Needed: the eye at either end of a grab's hydraulic cylinder, 300 a year for 150 grabs.

A 42 mm pin runs through it, held in two levers with 112 mm between their inner faces. The eye holds two flanged bushes, 46 mm outside and 30 mm long with 2 mm flanges, one at each end. A 2 mm shim pack goes outside each flange, and 0.5 mm must stay free per side. The bushes are greased daily.

The cylinder's rod, or its base, meets the eye at right angles, in the middle. It ends in a spigot, 29.6 mm in diameter and 6 mm long, whose end face lies 27 mm from the pin's axis. Behind the spigot the base widens at once, and the rod tapers out to 50 mm. The joint is permanent.

The load is 159 kN in push and 110 kN in pull, on every cycle.

The length follows from the fork: 112 − 2 × (2 + 2 + 0.5) = 103 mm. The base widens 33 mm from the axis, so the eye can be at most 66 mm across. I take 65.

That leaves 9.5 mm of wall round the 46 mm bush seats. In pull the load enters over 56 mm of bush, and the ring carries 110,000 / (2 × 9.5 × 56) = 103 MPa. S355 suits this and is easy to weld.

The eye is turned from thick tube. A flat-bottomed 30 mm seat is milled into its side to centre the spigot. Only 4 mm of steel remains below the seat, so the push has to spread through the weld round the spigot. The bush seats are bored after welding, when the ring no longer moves. An M8 × 1 hole opposite the rod takes a grease nipple and feeds the space between the bushes.

The part in CadQuery (millimetres):

```python
"""Cylinder eye."""

import cadquery as cq

BUSH_OD = 39
BUSH_FLANGE_T = 2
EYE_BUSH_OD = 46
SHIM_T = 2
END_FLOAT = 0.5
BOSS_D = 65
BOSS_CHAMFER = 1
NIPPLE_THREAD = 8
LEVER_INSIDE = 56
SPIGOT_D = 30
SPIGOT_AT = 27
THRUST = BUSH_FLANGE_T + SHIM_T + END_FLOAT
CYLINDER_EYE_L = 2 * (LEVER_INSIDE - THRUST)


def half_section(*points):
    """Half the section of a round piece, from (diameter, z) points."""
    return cq.Workplane("XZ").polyline([(d / 2, z) for d, z in points]).close()


def greased_boss(outside, length, bore=BUSH_OD):
    """A bush seat at each end, and between them a nipple's thread along +x."""
    end, c = length / 2, BOSS_CHAMFER
    lower = [(bore, c - end), (bore + 2 * c, -end), (outside - 2 * c, -end), (outside, c - end)]
    boss = half_section(*lower, *[(d, -z) for d, z in reversed(lower)]).revolve(
        360, (0, 0, 0), (0, 1, 0)
    )
    nipple = cq.Workplane("YZ").circle(NIPPLE_THREAD / 2).extrude(outside / 2)
    return boss.cut(nipple)


ring = greased_boss(BOSS_D, CYLINDER_EYE_L, EYE_BUSH_OD)
spigot = cq.Workplane("YZ").workplane(offset=-SPIGOT_AT).circle(SPIGOT_D / 2).extrude(-BOSS_D)

result = ring.cut(spigot)
```
